Volume and tone on an electric guitar are each set with a knob, by feel and at a glance. Datum: the panel's face.
- Shaft: 6 mm, 18 teeth, split at the end, reaching 12 mm above the panel. It turns 300°.
- Round the shaft, a threaded bush of 8 mm stands 3.5 mm high, and a nut and washer 2.5 mm high and 13 mm across; the knob should hide them.
- The knob is pushed on and pulled off by hand, and must not slip or rub on the panel.
- The two shafts are 42.8 mm apart, and fingers must fit between the knobs.
- A scale from 0 to 10, readable from above.
- Gold colour, resistant to sweat.
- 600 a year for at least five years, at a low price each.

At 3,000 knobs over five years a simple two-plate mould pays, and it gives teeth, scale and colour in one shot of ABS.

The shape is a hat. The narrow crown, about 16 mm across, is for the fingers; the 26.5 mm skirt carries eleven marks, 30° apart, which match the shaft's 300°. They have no figures yet, and the panel has no pointer to read them against. Between two skirts 16 mm stays free. The skirt ends 1 mm above the panel and hides the nut.

Inside, a boss takes the shaft over 7 mm. Its toothed hole narrows from 6.05 to 5.91 mm, so it starts easily and ends tight. The split shaft can be spread to adjust the grip. The boss starts 5 mm above the panel, clear of the bush.

The knob is cored from below, so that crown and boss have similar walls of about 1.7 mm and don't sink. All these faces taper toward the parting line at the skirt's rim. So do the marks. They are cut square to the sloping skirt, and with the same 20° of flare all round, the end of each mark nearest the crown would lean 15° out over its groove and catch in the mould by 0.08 mm. That end therefore flares by 40°, and leans 5° the other way, toward the crown, measured from the knob's axis.

CAD program (CadQuery, mm):

```python
"""Knob. Hat knob, cored from below; the teeth in its boss key it to the pot's shaft, whose split end is spread to set the grip.

z = 0 is the skirt's rim, 1 mm above the panel's face; z points away from the panel.
"""

import math

import cadquery as cq

SHAFT_D = 6
SHAFT_TEETH = 18
KNOB_D, KNOB_H, KNOB_BOSS, KNOB_BORE = 26.5, 13, 4, 11


def rounded(corners):
    points = [c[:2] for c in corners]
    shape = cq.Sketch().polygon(points + points[:1])
    for x, y, radius in corners:
        if radius:
            shape = shape.reset().vertices(cq.selectors.NearestToPointSelector((x, y, 0))).fillet(radius)
    return shape.reset()


def serration(d, z):
    points = []
    for k in range(2 * SHAFT_TEETH):
        radius, angle = d / 2 - 0.3 * (k % 2), math.pi * k / SHAFT_TEETH
        points.append(cq.Vector(radius * math.cos(angle), radius * math.sin(angle), z))
    return cq.Wire.makePolygon(points, close=True)


r = KNOB_D / 2
profile = rounded([(r, 0, 0), (r - 0.05, 1.2, 0), (8.7, 4.4, 1.5), (7.85, KNOB_H, 1), (5.9, KNOB_H, 0.5), (5.2, KNOB_H - 0.5, 1),
                   (3, KNOB_H - 0.5, 1), (2.2, KNOB_H, 1), (0, KNOB_H, 0), (0, KNOB_BOSS, 0), (4.4, KNOB_BOSS, 0),
                   (4.6, KNOB_BORE, 0.7), (6.3, KNOB_BORE, 0.7), (7, 3.2, 1), (r - 2, 0, 0)])
knob = cq.Workplane("XZ").placeSketch(profile).revolve(360, (0, 0, 0), (0, 1, 0))
knob = knob.cut(cq.Solid.makeLoft([serration(SHAFT_D + 0.05, KNOB_BOSS), serration(SHAFT_D - 0.09, KNOB_BORE)]))

flare = 2 * 0.7 * math.tan(math.radians(20))
draft = 0.7 * (math.tan(math.radians(35 + 5)) - math.tan(math.radians(20)))  # leans the end nearest the crown 5 degrees toward it, to leave the mould
tick = (
    cq.Workplane("XY", origin=(r - 1.5, 0, 1.9))
    .transformed(rotate=(0, 35, 0))
    .rect(2.2, 0.5)
    .workplane(offset=0.7)
    .center(-draft / 2, 0)
    .rect(2.2 + flare + draft, 0.5 + flare)
    .loft()
)
for k in range(11):  # ticks 0 to 10
    knob = knob.cut(tick.rotate((0, 0, 0), (0, 0, 1), 30 + 30 * k))

result = knob
```
